A stacker's lifting ram needs a foot on its 40 mm plunger that keeps the plunger central in a 50 mm honed tube and ends its stroke at both ends. Taking the flat face that closes the tube's bottom inside as datum, the plunger's end, tapped M12, stands at 55 mm when lowered, oil enters through a 10 mm hole in the middle of that face, and a fixed stop ring of 40.1 mm bore lies at 1,470 mm; the stroke must be 1,400 mm. At the upper stop the piece is loaded with 22.6 kN, oil must reach the space round the plunger even when the piece sits on the inlet, at 3.5 l/min, and 120 are wanted yearly.

The stop ring's height less the stroke leaves 70 mm, so that is the guide's length. Ductile iron slides well in a steel tube under oil, and it turns cheaply from cast bar.

Only the lowest 20 mm or so runs close to the tube, at 49.6 mm diameter. Above that the guide is 2 mm smaller, so oil can pass along it. When the guide sits on the inlet, oil enters a 20 mm pocket and leaves through a 6 mm cross hole above the close band. Its two mouths pass 3.5 l/min at about 1 m/s.

The plunger stands in a 40.1 mm socket, 15 mm deep. An M12 screw from the pocket holds it through a 13 mm web. The top ring meets the stop on about 516 mm², so 22.6 kN presses with 44 MPa.

The part in FreeCAD (millimetres):

```python
"""Plunger guide."""

import FreeCAD as App
import Part
from FreeCAD import Vector

CLEAR = {3: 3.4, 4: 4.5, 5: 5.5, 6: 6.6, 8: 9, 10: 11, 12: 13.5, 16: 17.5}  # ISO 273, medium
RAM_ID = 50
PLUNGER_D = 40
GUIDE_H, GUIDE_SOCKET = 70, 15

GUIDE_POCKET, GUIDE_OIL_Z = 42, 25

r, seat = RAM_ID / 2 - 0.2, GUIDE_H - GUIDE_SOCKET
corners = [(10, 0), (r - 1, 0), (r, 1), (r, 19), (r - 1, 20), (r - 1, GUIDE_H), (PLUNGER_D / 2 + 0.05, GUIDE_H), (PLUNGER_D / 2 + 0.05, seat),
           (CLEAR[12] / 2, seat), (CLEAR[12] / 2, GUIDE_POCKET), (10, GUIDE_POCKET)]
profile = Part.Face(Part.makePolygon([Vector(x, 0, z) for x, z in [*corners, corners[0]]]))
guide = profile.revolve(Vector(0, 0, 0), Vector(0, 0, 1), 360)
guide = guide.cut(Part.makeCylinder(6 / 2, 2 * r, Vector(-r, 0, GUIDE_OIL_Z), Vector(1, 0, 0)))

result = guide
Part.show(result)
```
